The arm of a hospital cart pivots in a round housing, with an adjustable friction brake in a recess on each side. This part closes the recess against dust and wiping water, and comes off for service.

Depths are from the housing's side face:
- Recess bore 140 mm, with a rebate 150.6 mm across and 3 mm deep at its mouth.
- A groove 143 mm across runs round the bore from 10 to 14 mm deep.
- The brake's shaft and nut, up to 32 mm across, reach to 4.5 mm below the face. A disc 132 mm across reaches to 15 mm.
- Outside flush with the housing, with no visible screws.
- Comes off without marks, by a suction cup at about 100 N, but not by a careless hand.
- 200 a year.

Flush and without screws means a snap fit in the groove. Acetal springs well, stands disinfectant and turns cleanly. At 200 a year I turn the cap from a disc and need no mould.

The disc is 150 mm across and 3 mm thick, so it fills the rebate and stays 1.5 mm clear of the shaft's end. Behind it stands a skirt 1.2 mm thick. A full ring would be too stiff to snap in, so a mill cuts most of it away and leaves four clips about 12 mm wide.

Each clip has a barb that stands 0.5 mm past the bore. Bending a clip about 7.6 mm long by that much strains it by 3 × 1.2 × 0.5 / (2 × 7.6²) = 1.6%, which acetal takes repeatedly. The barb's upper flank slopes at 45°, so a straight pull lets it go; I estimate about 100 N for all four, to be tested.

The part in FreeCAD (millimetres):

```python
"""Drum cap. Its outer face is z = 0. Four clips catch in the drum's groove; their ramps let go at about 100 N from a suction cup."""

import math

import FreeCAD as App
import Part
from FreeCAD import Vector

DRUM_HALF = 62
CUP_D = 140
DRUM_CAP_D = 150
DRUM_CAP_T = 3
CLIP_GROOVE = (143, 48, 52)


def turned(profile):
    """Revolves (radius, z) about z."""
    points = [Vector(radius, 0, z) for radius, z in profile]
    face = Part.Face(Part.makePolygon(points + points[:1]))
    return face.revolve(Vector(0, 0, 0), Vector(0, 0, 1), 360)


def arc_slot(z, radius, angles, width, depth):
    """A round-ended slot along an arc about z."""
    def polar(distance, angle):
        a = math.radians(angle)
        return Vector(distance * math.cos(a), distance * math.sin(a), z)

    def tip(angle, side):
        a = math.radians(angle)
        return polar(radius, angle) + Vector(-math.sin(a), math.cos(a), 0) * (side * width / 2)

    start, end = angles
    middle = (start + end) / 2
    inner, outer = radius - width / 2, radius + width / 2
    edges = [
        Part.Arc(polar(outer, start), polar(outer, middle), polar(outer, end)).toShape(),
        Part.Arc(polar(outer, end), tip(end, 1), polar(inner, end)).toShape(),
        Part.Arc(polar(inner, end), polar(inner, middle), polar(inner, start)).toShape(),
        Part.Arc(polar(inner, start), tip(start, -1), polar(outer, start)).toShape(),
    ]
    return Part.Face(Part.Wire(edges)).extrude(Vector(0, 0, depth))


CLIP_R, CLIP_CATCH, BARB, CLIP_GAP = CUP_D / 2 - 0.2, CLIP_GROOVE[2] - DRUM_HALF + 0.1, 0.7, (10, 80, 12)  # gap: from, to, wide

r, catch = CLIP_R, CLIP_CATCH
cap = Part.makeCylinder(DRUM_CAP_D / 2, DRUM_CAP_T, Vector(0, 0, -DRUM_CAP_T))
cap = cap.makeFillet(1, [e for e in cap.Edges if abs(e.CenterOfMass.z) < 0.01])

clips = turned([(r, -DRUM_CAP_T), (r, catch), (r + BARB, catch - BARB), (r + BARB, catch - 1.2), (r - 0.3, catch - 3),
                (r - 1.2, catch - 3), (r - 1.2, -DRUM_CAP_T)])
clips = clips.rotated(Vector(0, 0, 0), Vector(0, 0, 1), 45)  # puts the seam in a gap, clear of the clips
for turn in range(0, 360, 90):
    clips = clips.cut(arc_slot(-DRUM_CAP_T, r, [turn + a for a in CLIP_GAP[:2]], CLIP_GAP[2], catch - 3))

result = cap.fuse(clips)
Part.show(result)
```
